- Job: the front one of two cross frames that pass the wing's lift into a drone's fuselage.
- Datum: centre line x = 0, ground z = 0, all in mm.
- Skins: inside about 250 wide at z 165, about 170 wide at z 283; belly at about z 120, with seam tape and drain water along its middle.
- Wing cheeks, 6 thick, at x ±89: tabs 20 high at z 150 and 190. Each cheek brings 220 N up at 3 g.
- Battery floor, 4 thick, at z 144: tabs 20 wide at x ±28.
- Hatch sill: underside at z 283.3.
- A battery well passes through the frame: 96 wide outside, from z 183 up.
- Plug panels: underside at z 240, from the well outward, notched round the frame's arms from x ±74; open above them out to x ±76.
- Leads: a 10 mm bundle at x ±87, z 211. The rear frame is cut to the same pattern, and battery leads pass it on both sides, 57 to 75 from the centre line, at z 194 to 212.
- 100 a year.

The frame is a flat plate full of slots, so it is laser-cut from 4 mm plywood. The cut edge gives every neighbour its place without a jig.

The lift comes in through two tabs per cheek. Each tab bears on 6 × 4 mm of plywood: 220 N / 48 mm² = 4.6 MPa, which plywood carries easily on edge. Slots have 0.15 mm of play for glue.

The middle is cut down in two steps. Between x ±48 it stops at z 183, where the battery well stands on it. Out to x ±76 it stops at z 240 and forms shoulders for the plug panels. What remains outside is an arm on each side, which narrows from about 20 to 10 mm on its way up to the sill.

Each side has an 11 mm hole for the bundle, and a 22 × 42 mm window that the battery leads use in the rear frame. The belly edge is cut flat across the middle, so that tape and water pass under it.

The model, in FreeCAD:

```python
"""Front spar frame, drawn lying flat: the height z above the ground runs along the model's y, and the thickness along its z, half to each side of 0."""

import FreeCAD as App
import Part
from FreeCAD import Vector
import math

LEFT = 1
RIGHT = -1
LOWER = -1
SEAM = 0.09  # half the glue line between two formed halves
BOND = 0.15  # glue line under a skin
SLIP = 0.15  # play of a bonded tube or tab
CORNER = 1.5  # radius in the corners of the wide top opening
SEAM_LAP = 12.5
HULL = [(0, 0, 236, 236, 236, 0), (40, 53, 191, 236, 280, 0), (140, 90, 148, 224, 328, 0), (290, 112, 126, 198, 358, 5),
        (450, 123, 119, 172, 368, 21), (620, 127, 119, 161, 368, 31), (780, 120, 129, 163, 357, 44), (900, 79, 144, 180, 346, 20),
        (1050, 53, 166, 214, 333, 5), (1250, 42, 196, 252, 319, 0), (1430, 39, 214, 268, 312, 0), (1600, 34, 226, 274, 308, 0)]
HULL_FULLNESS, CHINE_HEIGHT = 2.5, 40
HULL_DRAFT = 1.5  # from the seam along back and belly
HULL_WALL = 1.5
ROOM = HULL_WALL + BOND
HATCH_Z = 292
PLY = 4
THICK_PLY = 6
FLOOR_Z, FLOOR_TAB_X, TAB = 144, 28, 20
GASKET_GAP = 2.7
SILL_TOP = HATCH_Z - GASKET_GAP
SILL_Z = SILL_TOP - THICK_PLY / 2
OPENING_HALF = 76
PANEL_Z = 240
CHEEK_X = 89
CHEEK_Z = (140, 200)
SPAR_BOX = 46
SIDE_CABLE_X, SIDE_CABLE_Z, SIDE_CABLE_D = 87, 211, 11
PACK = (72, 200, 82)
PACK_ROOM = 3
TRIM_Z = 183
TRIM_X = PACK[2] / 2 + PACK_ROOM + PLY / 2
SPAR_Y = 575


def span(knots, s):
    """Index of the last knot that is not beyond s."""
    return sum(knot <= s for knot in knots) - 1


def lengths(points):
    """Distance run along the points, from 0 at the first."""
    run = [0]
    for a, b in zip(points, points[1:]):
        run.append(run[-1] + math.dist(a, b))
    return run


def fair(knots, values):
    """The fair curve (a natural spline) through values at knots, as a function."""
    h = [b - a for a, b in zip(knots, knots[1:])]
    rate = [(b - a) / step for a, b, step in zip(values, values[1:], h)]
    upper, rest = [0.0], [0.0]
    for k in range(1, len(h)):
        pivot = 2 * (h[k - 1] + h[k]) - h[k - 1] * upper[-1]
        rest.append((6 * (rate[k] - rate[k - 1]) - h[k - 1] * rest[-1]) / pivot)
        upper.append(h[k] / pivot)
    bend = [0.0]
    for u, r in zip(upper[::-1], rest[::-1]):
        bend = [r - u * bend[0], *bend]

    def at(s):
        k = min(max(span(knots, s), 0), len(h) - 1)
        t = (s - knots[k]) / h[k]
        return (1 - t) * values[k] + t * values[k + 1] - h[k] ** 2 / 6 * t * (1 - t) * ((2 - t) * bend[k] + (1 + t) * bend[k + 1])
    return at


def between(a, b, t):
    return tuple(u + (v - u) * t for u, v in zip(a, b))


def spread(first, last, count):
    return [first + (last - first) * k / (count - 1) for k in range(count)]


def ring(points):
    curve = Part.BSplineCurve()
    curve.interpolate(Points=[Vector(x, z, 0) for x, z in points], PeriodicFlag=True,
                      Parameters=[float(k) for k in range(len(points) + 1)])
    return Part.Wire([curve.toShape()])


def about(middle, size):
    return middle - size / 2, middle + size / 2


HULL_LINES = [fair([math.sqrt(row[0]) for row in HULL], column) for column in list(zip(*HULL))[1:]]


def hull_spot(y, angle):
    """x and z of the outer skin at y; the angle runs from 0 on the back to pi under the belly."""
    width, belly, widest, back, chine = (line(math.sqrt(y)) for line in HULL_LINES)
    sin, cos = math.sin(angle), math.cos(angle)
    full = (abs(sin) ** HULL_FULLNESS + abs(cos) ** HULL_FULLNESS) ** (-1 / HULL_FULLNESS)
    rise = cos * full * (back - widest if cos > 0 else widest - belly)
    x = sin * full * (width - chine + chine * (1 + (rise / CHINE_HEIGHT) ** 2) ** -1.5)
    return x, widest + rise - x * cos * full * math.tan(math.radians(HULL_DRAFT))


def hull_outline(y, inset=0.0, steps=32):
    """Evenly spaced (x, z) from the back to the belly on the left side, lying inset under the outer skin."""
    run = lengths([hull_spot(y, math.pi * k / 240) for k in range(241)])
    points = []
    for i in range(steps + 1):
        s = run[-1] * i / steps
        k = min(span(run, s), 239)
        angle = math.pi / 240 * (k + (s - run[k]) / (run[k + 1] - run[k]))
        (x, z), (x0, z0), (x1, z1), (x2, z2) = (hull_spot(y + dy, angle + da) for dy, da in ((0, 0), (0, -0.01), (0, 0.01), (0.01, 0)))
        side = math.hypot(x1 - x0, z1 - z0)
        nx, nz = (z0 - z1) / side, (x1 - x0) / side
        depth = inset * math.hypot(1, ((x2 - x) * nx + (z2 - z) * nz) / 0.01)
        points.append((x - nx * depth if 0 < i < steps else SEAM, z - nz * depth))
    return points


def all_round(points):
    """Both sides of a half outline, starting low on the right."""
    whole = [(0, points[0][1]), *points[1:-1], (0, points[-1][1]), *((-x, z) for x, z in points[-2:0:-1])]
    start = len(whole) * 5 // 8
    return whole[start:] + whole[:start]


def frame_face(y, thick=PLY):
    """What fits inside the shells at both faces of a frame, as (x, z)."""
    front, back = (hull_outline(y + dy, ROOM) for dy in about(0, thick))
    points = []
    for k, (a, b) in enumerate(zip(front, back)):
        (x0, z0), (x1, z1) = front[max(k - 1, 0)], front[min(k + 1, len(front) - 1)]
        side = math.hypot(x1 - x0, z1 - z0)
        nx, nz = (z0 - z1) / side, (x1 - x0) / side
        shrink = min(0, (b[0] - a[0]) * nx + (b[1] - a[1]) * nz)
        points.append((a[0] + nx * shrink, a[1] + nz * shrink))
    return Part.Face(ring(all_round(points)))


SPAR_FRAME_Y = about(SPAR_Y, SPAR_BOX)


def seam_line(y, side, inset):
    """(x, z) across the seam along back or belly, as wide as the tape."""
    points = hull_outline(y, inset, 128)[::side]
    run = lengths(points)
    half = []
    for s in spread(0, SEAM_LAP, 4)[1:]:
        k = span(run, s)
        half.append(between(points[k], points[k + 1], (s - run[k]) / (run[k + 1] - run[k])))
    return [*((-x, z) for x, z in half[::-1]), (0, points[0][1]), *half]


def seam_notches(y, *sides):
    """Let the tape pass a frame, and water run to the drains."""
    notches = []
    for side in sides:
        depth = side * min(side * seam_line(y + dy, side, ROOM + 1)[0][1] for dy in about(0, PLY))
        notches.append(window(0, depth + side * 10, 100, 20, 0.5))
    return notches


def slot(x, z, width, height):
    return Part.makeBox(width, height, 2 * PLY, Vector(x - width / 2, z - height / 2, -PLY))


def tab_slots(spacing, z, thick):
    return [slot(x, z, TAB + SLIP, thick + SLIP) for x in (-spacing, spacing)]


def window(x, z, width, height, radius):
    block = slot(x, z, width, height)
    return block.makeFillet(radius, [e for e in block.Edges if e.BoundBox.ZLength > PLY])


def open_top(web_z, half):
    """Leaves a web up to web_z, and two arms that carry the sill."""
    return [
        slot(0, SILL_Z - THICK_PLY / 2 + 100, 300, 200),
        window(0, web_z + 50, 2 * half, 100, CORNER),
        *(Part.makeCylinder(SIDE_CABLE_D / 2, 2 * PLY, Vector(x, SIDE_CABLE_Z, -PLY)) for x in (-SIDE_CABLE_X, SIDE_CABLE_X)),
    ]


CHEEK_TABS = (CHEEK_Z[0] + TAB / 2, CHEEK_Z[1] - TAB / 2)
y = SPAR_FRAME_Y[0]

frame = frame_face(y).translated(Vector(0, 0, -PLY / 2)).extrude(Vector(0, 0, PLY))

openings = open_top(PANEL_Z, OPENING_HALF)
openings.append(window(0, TRIM_Z + 50, 2 * TRIM_X + PLY + SLIP, 100, 0.1))  # for the battery well
for side in (LEFT, RIGHT):
    openings.append(window(side * 66, 211, 22, 42, 5))  # for the packs' leads
openings += seam_notches(y, LOWER)
openings += tab_slots(FLOOR_TAB_X, FLOOR_Z, PLY)
openings += [slot(x, z, THICK_PLY + SLIP, TAB + SLIP) for x in (-CHEEK_X, CHEEK_X) for z in CHEEK_TABS]

result = frame.cut(openings)
Part.show(result)
```
